- This part leads from the flat, sloping top of a sweep's head into the peaked roof of the next section, so that grain runs off.
- Datum: the tip, where the level ridge meets the head's top on its centre line. The top falls 15 degrees from there toward the next section.
- Four 3/8 in weld studs stand on the top, with feet 12.5 mm across: 98 mm down the slope and 52 mm either side, and 311 mm down and 107 mm either side.
- The next roof has 45 degree faces. It bolts on with 3/8 in carriage bolts 488 mm horizontally from the tip, 38 and 150 mm down each face from the edge of the ridge's bend, whose inside radius is 2.66 mm.
- The flat top is 250 mm wide.
- Grain presses on it with about 10 kPa as the sweep starts.
- Quantity: 400 a year.

Two 45 degree faces have to die into a top that slopes 15 degrees. Each face therefore ends on a slanted line, running 0.379 mm down the face for every millimetre along the ridge. Along that line a 35 mm tab bends 46.9 degrees to lie flat on the top and take the studs.

The whole is one piece of 2.66 mm S235, laser cut, bent and powder coated. Bending the ridge saves a welded seam where grain presses.

The stud holes are 14.1 mm, so they pass the 12.5 mm stud feet and the tabs sit flat. The holes for the next roof are square, to hold the carriage bolts. The faces run 512 mm from the tip, 24 mm past those bolts, and 172 mm down the slope, 22 mm past the lower ones.

The model, in CadQuery:

```python
"""Peak plate. Leads from the flat cover into the peaked roof of the next section."""

from math import acos, atan2, cos, degrees, hypot, pi, radians, sin, tan
import cadquery as cq

SHEET = 2.66
PLAY = 0.8  # round a bolt
UNC = {"5/16": (7.94, 18, 12.7, 7.2, 18, 4.2), "3/8": (9.53, 16, 14.3, 8.8, 21, 4.8), "1/2": (12.7, 13, 19, 11.4, 27, 6.4),
       "5/8": (15.88, 11, 23.8, 13.9, 33, 8), "3/4": (19.05, 10, 28.6, 16.3, 40, 9.5)}
INCLINE = 15
TAB_X = -142
PEAK_TIP_X = 374
PEAK_EAVE = 172
PEAK_TAB = (84, 324)
STUD_FOOT_D = 12.5


def fold(a, b, angle, t):
    """A bend at the edge a-b (the metal lies on its right; + bends up), and the flange's place: x along the edge, y away from it."""
    edge = cq.Location((a[0], a[1], 0), (0, 0, 1), degrees(atan2(b[1] - a[1], b[0] - a[0])))
    centre = 2 * t if angle > 0 else -t
    length = hypot(b[0] - a[0], b[1] - a[1])
    axis = [(0, centre), (1, centre)] if angle > 0 else [(1, centre), (0, centre)]
    bend = cq.Workplane("XZ").rect(length, t, centered=False).revolve(abs(angle), *axis)
    beyond = edge * cq.Location((0, 0, centre), (1, 0, 0), angle) * cq.Location((0, 0, -centre))
    return bend.val().moved(edge), beyond


PEAK_BEND = degrees(acos(cos(radians(INCLINE)) * cos(pi / 4)))
PEAK_TAPER = tan(radians(INCLINE)) / cos(pi / 4)
ROOF = cq.Location((0, SHEET * sin(pi / 4), 0), (1, 0, 0), -45)
PEAK_EDGE = [(x, x * PEAK_TAPER) for x in PEAK_TAB]
ROOF_BOLTS = [(PEAK_TIP_X + 114, y) for y in (38, 150)]
PEAK_STUDS = [(x, 20) for x in (18, 238)]

end, length = PEAK_TIP_X - TAB_X - 4, (PEAK_TAB[1] - PEAK_TAB[0]) * hypot(1, PEAK_TAPER)

# One side of the roof, lying flat, with square holes for carriage bolts
bolt_hole = UNC["3/8"][0] + PLAY
side = (
    cq.Workplane("XY")
    .polyline([(4, 0), (end, 0), (end, PEAK_EAVE), (PEAK_EAVE / PEAK_TAPER, PEAK_EAVE), (4, 4 * PEAK_TAPER)])
    .close()
    .pushPoints(ROOF_BOLTS)
    .rect(bolt_hole, bolt_hole)
    .extrude(SHEET)
    .edges("|Z")
    .edges(cq.selectors.NearestToPointSelector((end, PEAK_EAVE, SHEET / 2)))
    .fillet(10)
)

# The tab, with holes for the feet of the studs
tab = (
    cq.Workplane("XY")
    .rect(length, 35, centered=False)
    .pushPoints(PEAK_STUDS)
    .circle(STUD_FOOT_D / 2 + PLAY)
    .extrude(SHEET)
    .edges("|Z and >Y")
    .fillet(14)
)
tab_bend, tab_place = fold(*PEAK_EDGE, PEAK_BEND, SHEET)
side = side.union(tab_bend).union(tab.val().moved(tab_place))

# Both sides, joined by the bend along the ridge
ridge, _ = fold((end, 0), (4, 0), -90, SHEET)
half = cq.Workplane(obj=side.val().moved(ROOF))
peak = half.union(ridge.moved(ROOF)).union(half.mirror("XZ"))

result = peak
```
